The front of a humanoid robot's lower leg needs a cover that takes knocks from chair legs and table edges. Measure from the knee axis, down the leg and forward.

The leg's frame has two posts on its centre line with M3 threads, 58 and 232 mm down, their ends 12 mm forward. Two drives 54 mm in diameter lie across the leg, 108 and 180 mm down. Their cranks and rod joints reach 44 mm to each side and work mostly behind the axis. The thigh's round end, 36.5 mm in radius about the knee, turns against the cover from 10° forward to 139° back. A calf cover closes the rear and meets this part on the plane through the knee and ankle axes; the ankle axis is 303 mm down.

Both legs use it, 8,000 a year, indoors.

Knocks call for a tough, stiff skin, so I take PA6-GF30, injection moulded 2.4 mm thick. The cover pulls straight forward from its parting plane with 1.5° of draft.

The drives set its girth. It is 104 mm wide at most, so at the parting its inside stays about 3 mm or more clear of the rod joints, and it stands up to 43 mm forward over the drives. From there it narrows to 52 mm near the ankle, and ends 288 mm down, short of the ankle axis.

At the top I cut it to a 37.7 mm radius about the knee. The thigh's end turns inside that with 1.2 mm to spare at any angle.

Two M3 × 6 screws go into the posts. Their heads sit in deep wells on a 1.6 mm floor, which leaves 4.4 mm of thread in the metal. Posts and shape are central, so one mould serves both legs.

CAD program (build123d, mm):

```python
"""Shin cover. The origin is on the knee axis, in the middle of the leg; X runs down the leg and Z forward."""

import math
from collections import namedtuple
from functools import cache
from build123d import *

WALL, DRAFT = 2.4, 1.5  # of the moulded covers
FAR, SPANS = 400, 20


def section(x, y0, y1, z0, z1, n, mid, slope, rake, side):
    """The outline across X at x, above (side 1) or below (-1) its widest line. n: 2 an ellipse, 6 nearly square, for (above, below).
    slope, rake: its draft across and along X."""
    y, half = (y0 + y1) / 2, (y1 - y0) / 2
    high, power = (z1 - mid, n[0]) if side > 0 else (z0 - mid, n[1])
    lean = min(slope * abs(high), 0.6 * half)
    turns = [k * math.pi / SPANS for k in range(SPANS + 1)]
    rises = [0, *(math.sin(t) ** (2 / power) for t in turns[1:-1]), 0]
    poles = [(x + rake * abs(high) * r, y + (half - lean * r) * math.copysign(abs(math.cos(t)) ** (2 / power), math.cos(t)), mid + high * r) for t, r in zip(turns, rises)]
    curve = Edge.make_bspline(poles, [0] * 4 + list(range(2, SPANS - 1)) + [SPANS] * 4, 3)
    return Wire([curve, Edge.make_line((x, y0, mid), (x, y1, mid))])


def rounded(row, depth, how):
    """Rows that close an end over depth: a "dome", or a barrel about "y" or "z" whose edge is as round as the section's."""
    x, y0, y1, z0, z1, n = row
    y, out = (y0 + y1) / 2, []
    for f in (0.1, 0.2, 0.3, 0.4, 0.5, 0.6, 0.7, 0.8, 0.87, 0.93, 0.97, 0.99, 1):
        up, down = ((1 - (1 - f * f) ** (p / 2)) ** (1 / p) for p in n)
        fy, f0, f1 = {"dome": (f, f, f), "y": (up, f, f), "z": (f, down, up)}[how]
        out.append((x + depth * (1 - math.sqrt(1 - f * f)), y + (y0 - y) * fy, y + (y1 - y) * fy, z0 * f0, z1 * f1, n))
    return out


def even(rows):
    """Rows at even steps, on curves that pass through the given ones and never overshoot them."""
    flat = [(*r[:5], *r[5]) for r in rows]
    steps = [math.hypot(b[0] - a[0], max(abs(v - u) for u, v in zip(a[1:5], b[1:5]))) for a, b in zip(flat, flat[1:])]
    rates = [[(v - u) / h for u, v in zip(a, b)] for a, b, h in zip(flat, flat[1:], steps)]
    slopes = [rates[0], *([2 * p * q / (p + q) if p * q > 0 else 0 for p, q in zip(a, b)] for a, b in zip(rates, rates[1:])), rates[-1]]
    out, count = [], min(max(round(sum(steps) / 9), 12), 30)
    for i in range(count):
        s, k = i * sum(steps) / (count - 1), 0
        while k < len(steps) - 1 and s > steps[k]:
            s, k = s - steps[k], k + 1
        t, h = s / steps[k], steps[k]
        r = [(1 + 2 * t) * (1 - t) ** 2 * a + t * (1 - t) ** 2 * h * p + t * t * (3 - 2 * t) * b + t * t * (t - 1) * h * q
             for a, b, p, q in zip(flat[k], flat[k + 1], slopes[k], slopes[k + 1])]
        out.append((*r[:5], (r[5], r[6])))
    return out


def neighbours(rows):
    return [(rows[max(k - 1, 0)], rows[min(k + 1, len(rows) - 1)]) for k in range(len(rows))]


def body(rows, side, inset=0.0, start=None, end=None):
    """The half on that side of Z = 0 of a smooth solid through rows (x, y0, y1, z0, z1, n). start, end: (depth, kind) closes that end.
    With inset: the room so far under the skin, which reaches 1 past the parting and past an open end."""
    rows = [(*r[:5], r[5] if isinstance(r[5], tuple) else (r[5], r[5])) for r in rows]
    rows = [(r[0], *(r[i] + inset * math.hypot(1, (b[i] - a[i]) / (b[0] - a[0])) * (1 if i % 2 else -1) for i in range(1, 5)), r[5])
            for r, (a, b) in zip(rows, neighbours(rows))]
    for way, how in ((1, start), (-1, end)):
        first, rest = (rows[0], rows[1:]) if way > 0 else (rows[-1], rows[-2::-1])
        first = (first[0] + way * (inset if how else -bool(inset)), *first[1:])
        rows = ((rounded(first, way * max(how[0] - inset, 1), how[1]) if how else [first]) + rest)[::way]
    rows = even(rows)
    steep = [min(math.hypot(1, max(abs(b[1] - a[1]), abs(b[2] - a[2])) / (b[0] - a[0])), 4) for a, b in neighbours(rows)]
    middle, half = (rows[-1][0] + rows[0][0]) / 2, (rows[-1][0] - rows[0][0]) / 2
    return Solid.make_loft([section(*r, -side * bool(inset), slant(DRAFT) * s, slant(0.8) * (middle - r[0]) / half, side) for r, s in zip(rows, steep)])


def slant(degrees):
    return math.tan(math.radians(degrees))


def beyond(origin, normal):
    """All that lies on that side of a plane."""
    return Solid.make_cylinder(FAR, FAR, Plane(origin, z_dir=normal))


def peg(origin, way, length, d0, d1=None):
    """A cylinder, or a cone from diameter d0 to d1."""
    at = Plane(origin, z_dir=way)
    return Solid.make_cylinder(d0 / 2, length, at) if d1 is None else Solid.make_cone(d0 / 2, d1 / 2, length, at)


def drafted(points, z0, z1, taper):
    """A polygon at z0 that narrows by taper degrees toward z1 (negative: it widens)."""
    corners = [complex(*p) for p in points]
    turn = math.copysign(1, sum((a.conjugate() * b).imag for a, b in zip(corners, corners[1:] + corners[:1])))
    inward = [(b - a) / abs(b - a) * 1j * turn for a, b in zip(corners, corners[1:] + corners[:1])]
    moved = [p + abs(z1 - z0) * slant(taper) * (a + b) / (1 + (a.conjugate() * b).real) for p, a, b in zip(corners, inward[-1:] + inward[:-1], inward)]
    low, high = [(p.real, p.imag, z0) for p in corners], [(p.real, p.imag, z1) for p in moved]
    sides = [[low[k - 1], low[k], high[k], high[k - 1]] for k in range(len(low))]
    return Solid(Shell([Face(Wire.make_polygon(outline)) for outline in (low, high, *sides)]))


def one(shape):
    """The largest solid of a boolean's result."""
    return max((s for part in (shape if isinstance(shape, list) else [shape]) for s in part.solids()), key=lambda s: s.bounding_box(optimal=False).diagonal)


def centred(*rows):
    """Rows (x, half width, z0, z1, n) of a body that is the same to both sides."""
    return [(x, -half, half, z0, z1, n) for x, half, z0, z1, n in rows]


KNEE_R = 36.5
SHANK_ROWS = centred((24, 43, -24, 26, 5), (48, 44, -24, 36, (4, 6)), (80, 51, -30, 42, (3.4, 8)), (102, 52, -39, 43, (3.2, 8)), (130, 52, -44, 42, (3.2, 6)), (180, 51, -44, 39, (3.2, 6)),
                     (214, 49, -38, 33, (3, 6)), (250, 32, -24, 26, 3), (288, 26, -18, 21, 3.5))


@cache
def shank_skin(side, inset=0.0):
    skin = body(SHANK_ROWS, side, inset)
    return skin if side > 0 else one(skin.cut(beyond((40 - bool(inset), 0, 0), (-1, 0, -1.2)), beyond((272 + bool(inset), 0, 0), (1, 0, -0.2))))  # room for knee and heel


def half_section(*points):
    """The face that is turned about Z, from (diameter, z) points."""
    return Face(Wire.make_polygon([(d / 2, 0, z) for d, z in points]))


SHANK_POSTS = [(58, 12), (232, 12), (144, -26), (232, -12)]  # below the knee, and how high
Fixing = namedtuple("Fixing", "x y head joint d length grip floor", defaults=[None, 1.6])
Cover = namedtuple("Cover", "skin side fixings notches windows ribs pockets grooves", defaults=[()] * 6)
GROOVE_DEPTH = 0.6
WELL = {2.2: 4.8, 2.9: 6.1, 3: 6.1}


def pin(x, y, z, side, d):
    """A round core from z outward, with draft."""
    return peg((x, y, z), (0, 0, side), 120, d, d + 240 * slant(0.7))


def well(f):
    """The room for a screw's head and its driver, and the hole in its floor."""
    outline = [(0, -1), (f.d + 0.3, -1), (f.d + 0.3, f.floor), (WELL[f.d], f.floor), (WELL[f.d] + 240 * slant(0.7), f.floor + 120), (0, f.floor + 120)]
    return Solid.revolve(half_section(*((d, f.head * z) for d, z in outline)), 360, Axis.Z).moved(Pos(f.x, f.y, f.joint))


def opening(points, side, near):
    """A window of that outline, in a wall that lies beyond near."""
    return drafted(points, side * near, side * 100, -0.7)


def grown(points, by):
    (x0, x1), (y0, y1) = ((min(v), max(v)) for v in zip(*points))
    return [(x + by * (2 * x - x0 - x1) / (x1 - x0), y + by * (2 * y - y0 - y1) / (y1 - y0)) for x, y in points]


def sunk(cover, wall):
    """What stands inward round wells and pockets, with that wall."""
    side = cover.side
    return [*(pin(f.x, f.y, f.joint + side * f.floor * (1 - wall / WALL), side, WELL[f.d] + 1.1 * wall) for f in cover.fixings if f.head == side),
            *(drafted(grown(points, 0.8 * wall), side * (floor - 0.8 * wall), side * 120, -3) for points, floor in cover.pockets)]


def pilots(cover):
    """The holes that the other half's screws cut into."""
    return [peg((f.x, f.y, f.grip - cover.side), (0, 0, cover.side), f.length - f.floor - abs(f.grip - f.joint) + 1.7, 0.8 * f.d)
            for f in cover.fixings if f.head != cover.side and f.grip is not None]


def moulded(cover):
    skin, side = cover.skin, cover.side
    heads, tips = [f for f in cover.fixings if f.head == side], [f for f in cover.fixings if f.head != side and f.grip is not None]
    inward = [*sunk(cover, WALL), *(pin(f.x, f.y, f.grip, side, 1.9 * f.d) for f in tips), *cover.ribs]
    openings = [*cover.windows, *(drafted(points, side * floor, side * 120, -3) for points, floor in cover.pockets), *(well(f) for f in heads), *pilots(cover)]
    with BuildPart() as p:
        add(skin(side))
        add(one(skin(side, WALL).cut(*inward)) if inward else skin(side, WALL), mode=Mode.SUBTRACT)
        for hollows in (*cover.notches, openings):
            if hollows:
                add(hollows, mode=Mode.SUBTRACT)
        for groove in cover.grooves:
            add(groove.cut(skin(side, GROOVE_DEPTH)), mode=Mode.SUBTRACT)
        for f in (f for f in heads if f.joint * side < 0):  # a boss that reaches past the parting
            boss = one(pin(f.x, f.y, f.joint, side, WELL[f.d] + 1.1 * WALL).cut(beyond((0, 0, 0), (0, 0, side))))
            add(boss.cut(well(f)))
    return p.part


def shank_cover(side):
    fixings = [Fixing(x, 0, side, z, 3, 6) for x, z in SHANK_POSTS if z * side > 0]
    if side > 0:
        return Cover(shank_skin, 1, fixings, [peg((0, -60, 0), (0, 1, 0), 120, 2 * KNEE_R + 2.4)])
    return Cover(shank_skin, -1, fixings, windows=[opening([(194, s * 52), (214, s * 24), (292, s * 19), (292, s * 52)], -1, -2) for s in (1, -1)])  # the rods come out here


@cache
def make_shin_cover():
    return moulded(shank_cover(1))


result = make_shin_cover()
```
